Mains power enters a bench instrument through this panel, which closes an opening in the plastic rear wall from behind; the opening is 64 mm wide at the floor plate and narrows to 60 at its top, 47 mm up. Measured from the middle of the line where the panel's outer face meets the floor, the floor offers two M4 threads, 24 mm to either side and 14 mm inwards, and the wall leans inwards by 8 degrees. The floor is steel and wired to the mains earth; a metal panel must be earthed too, since fingers can reach it round the bezels. The panel holds a snap-in fused inlet (cut-out 27.4 by 31.4 mm, with the plug 5.5 above its centre) and a snap-in rocker switch (13 by 19.3 mm), both with bezels 1.2 mm larger all round, and it must stand 60 N as the mains lead is plugged in and pulled out; 1,500 are needed a year.

A folded angle does the whole job: a face for the two cut-outs and a 22 mm foot for the floor screws. I make it from 2 mm DC01 sheet, laser-cut, bent and zinc-plated, so it needs no tool of its own.

The face leans 8 degrees with the wall. At 72 by 54 mm it overlaps the opening by at least 4 mm at each side and about 6 mm at the top.

Both cut-outs are centred 27 mm up, the inlet 11 mm to one side and the switch 18 mm to the other. Both bezels then show inside the opening, and 8.8 mm of sheet stays between the cut-outs.

The plug's 60 N acts 32.5 mm up the face. Across the foot's two screw holes that gives 60 × 32.5/(63 × 2²/6) = 46 MPa, which is low for this steel. The foot's 4.5 mm holes leave some play to line the panel up with the opening. A toothed washer under each screw's head bites through the zinc, and so earths the panel through the screws and the floor; neither washer may be left out.

The model, in build123d:

```python
"""Port panel."""

from build123d import *

REAR_LEAN = 8
SHEET_T = 1.5
BEND_R = 1.5
SHEET_CORNER = 3
PORT_PANEL_W, BRACKET_FOOT, BRACKET_SCREWS = 72, 22, [(-24, 14), (24, 14)]
PORT_PANEL_H = 54
PORT_T = 2
INLET_AT = (-11, 27)
ROCKER_AT = (18, 27)
INLET_CUT, ROCKER_CUT = (27.4, 31.4), (13, 19.3)  # fused IEC 60320 C14 inlet; 19 x 13 rocker switch
PORT_FACE = Rot(90 - REAR_LEAN, 0, 0)
UP = (Align.CENTER, Align.CENTER, Align.MIN)
CENTRE = [(0, 0)]


def rod(d, z0, z1, at=CENTRE):
    """Cylinders between two heights."""
    with BuildPart(mode=Mode.PRIVATE) as rods:
        with Locations(*[(x, y, min(z0, z1)) for x, y in at]):
            Cylinder(d / 2, abs(z1 - z0), align=UP)
    return rods.part


def slab(size, r, z0, z1, taper=0, at=(0, 0)):
    """A rounded rectangle at z0 that narrows by taper on its way to z1."""
    with BuildPart(mode=Mode.PRIVATE) as body:
        with BuildSketch(Plane.XY.offset(z0)):
            with Locations(at):
                RectangleRounded(*size[:2], r) if r else Rectangle(*size[:2])
        extrude(amount=abs(z1 - z0), dir=(0, 0, z1 - z0), taper=taper)
    return body.part


def bent_sheet(outside, width, t=SHEET_T):
    """A strip along x, bent to the (y, z) points of its outer face."""
    with BuildPart(mode=Mode.PRIVATE) as strip:
        with BuildSketch(Plane.YZ):
            with BuildLine():
                FilletPolyline(*outside, radius=BEND_R + t)
                offset(amount=t, side=Side.RIGHT)
            make_face()
        extrude(amount=width / 2, both=True)
        fillet([e for e in strip.edges() if abs(e.length - t) < 0.01], SHEET_CORNER)
    return strip.part


with BuildPart() as panel:
    add(bent_sheet([(BRACKET_FOOT, 0), (0, 0), tuple((PORT_FACE * Pos(0, PORT_PANEL_H)).position)[1:]], PORT_PANEL_W, PORT_T))
    add(rod(4.5, 0, PORT_T, BRACKET_SCREWS), mode=Mode.SUBTRACT)
    add([PORT_FACE * slab(size, 0, -PORT_T, 0, at=at) for size, at in ((INLET_CUT, INLET_AT), (ROCKER_CUT, ROCKER_AT))], mode=Mode.SUBTRACT)

result = panel.part
```
